A drone's front right rotor is carried on this straight member, 300 of which are needed a year. All distances are from its inner end. A hinge clamp with an 18.1 mm bore grips the first 20 mm, and two M2.5 screws enter it from opposite sides at 5 mm. A motor clamp of the same bore grips from 123 mm to a stop at 147 mm, and one M2.5 bolt crosses it at 135.5 mm. That bolt sets the motor's lean: seen from the outer end, its axis is turned 92° anticlockwise from the screws' axis. The rotor, 174 mm out, lifts with 25 N. Power wires run through the inside, with a plug of 13.6 x 5.5 mm in section that must slide out at the outer end. Salt water gets in.

The bores fix the outside at 18 mm, and the plug sets the inside. Its diagonal is 14.7 mm, so a 16 mm bore passes it and leaves a 1 mm wall.

That wall is ample. At the hinge clamp's mouth the moment is 25 x 154 = 3,850 N mm on a section modulus of 215 mm³, or 18 MPa. I choose drawn 6061 tube, sawn to 147 mm and anodised against the salt. A carbon tube would save about 9 g, but this one is pierced at both ends for screws, and aluminium takes plain drilled holes.

Both cross holes are 2.6 mm and go through both walls. They are drilled in one jig, because the angle between them is what leans the motor by 2°. The bolt's 0.1 mm of play at a 9 mm radius lets the motor wander on the tube by about 0.3° either way. The two screws have the same play and let the tube wander in the hinge clamp by as much again, so the lean may come out anywhere from 1.4° to 2.6°.

The model, in build123d:

```python
"""Arm tube FR. The motor clamp's bolt hole is drilled in one jig with the hinge screws' holes, turned from them by 90 degrees plus the motor's lean."""

from build123d import *

ARM_REACH = 176
SPINS = (1, -1, 1, -1)  # 1 is anticlockwise from above
CANTS = (2, 2, 5.5, 5.5)  # each motor leans about its arm, to help yaw
ROLLS = [spin * cant for spin, cant in zip(SPINS, CANTS)]
SOCKET_BACK = 2
CROSS_X = 7
CROSS_HOLE = 2.6
ARM_D, TUBE_WALL = 18, 1
CLAMP_STOP = -27
POD_BOLT_X = -38.5
ARM_L = ARM_REACH + CLAMP_STOP - SOCKET_BACK
UP = (Align.CENTER, Align.CENTER, Align.MIN)
LEFT = Rot(-90, 0, 0)


def tube(outer, bore, length):
    with BuildPart() as sleeve:
        Cylinder(outer / 2, length, align=UP)
        Hole(bore / 2)
    return sleeve.part


TUBE_BOLT_Z = ARM_REACH + POD_BOLT_X - SOCKET_BACK
roll = ROLLS[0]

with BuildPart() as arm:
    add(tube(ARM_D, ARM_D - 2 * TUBE_WALL, ARM_L))
    with Locations(Pos(0, 0, CROSS_X - SOCKET_BACK) * LEFT, Pos(0, 0, TUBE_BOLT_Z) * Rot(0, 0, roll + 90) * LEFT):
        Hole(CROSS_HOLE / 2)

result = arm.part
```
